Needed: 1,200 identical pins a year, on which the two jaws of a log grapple swing about 90°. Measure from the frame's outer face. A bronze bush of 25 mm bore reaches from 2.5 mm outboard to 22 mm inboard and loads the pin with up to 31 kN, when one jaw is blocked. Outboard, the jaw supports it from 5 to 13 mm on one jaw and from 5 to 28 mm on the other. Inboard, a 25 mm sleeve on the jaw begins at 25 mm; its wall is thinned beyond 81 mm. A 6 mm steel keeper with a 25.2 mm hole lies on the jaw's outer face and is screwed to it. The pin must neither turn in the jaw nor come out, and depots must be able to withdraw it. Grease and mud are present.

The pin is supported on both sides of the bush. On the deeper jaw the middles of the two supports are 58 mm apart. With the 31 kN spread over the bush's 24.5 mm, the bending is about 31 × (58 / 4 − 24.5 / 8) = 355 N·m, or 233 MPa. That load and the wear call for 42CrMo4, turned from heat-treated bar, induction-hardened and ground to 24.92 mm.

One length of 93 mm suits both jaws. It enters the sleeve by 33 mm on the deeper jaw and 48 mm on the other, and stops short of the thinned wall on both.

The outer end carries a 5 mm bevel. Standing 1 mm proud of the keeper, it forms a groove 4 mm deep for a weld, so pin and keeper become one piece that is held by the keeper's screw. This steel must be preheated for that weld, and the induction hardening must leave the outer 15 mm soft, because a hardened skin is liable to crack there. The bush begins 17.5 mm from this end on one jaw and 32.5 mm on the deeper one, so it still runs on hardened steel. A 1 mm chamfer at the inner end finds the sleeve.

CAD program (FreeCAD, mm):

```python
"""Pivot pin. z = 0 at the bevelled outer end, and +z runs inboard.
That end stands 35 mm outboard of the frame's outer face on the deeper jaw, 20 mm on the other."""

import FreeCAD as App
import Part
from FreeCAD import Vector

LEAD = 1
PIN_HOLE = 25
PIN_D = PIN_HOLE - 0.08
PIVOT_PIN_L = 93
PIN_BEVEL = 5


def rims(shape, *places):
    """The round edges about the z axis at these (diameter, z)."""
    circles = [e for e in shape.Edges if isinstance(e.Curve, Part.Circle)]
    return [e for e in circles for d, z in places if abs(2 * e.Curve.Radius - d) < 0.01 and (e.Curve.Center - Vector(0, 0, z)).Length < 0.01]


length = PIVOT_PIN_L
bevel = PIN_BEVEL

pin = Part.makeCylinder(PIN_D / 2, length)
pin = pin.makeChamfer(bevel, rims(pin, (PIN_D, 0)))
pin = pin.makeChamfer(LEAD, rims(pin, (PIN_D, length)))

result = pin
Part.show(result)
```
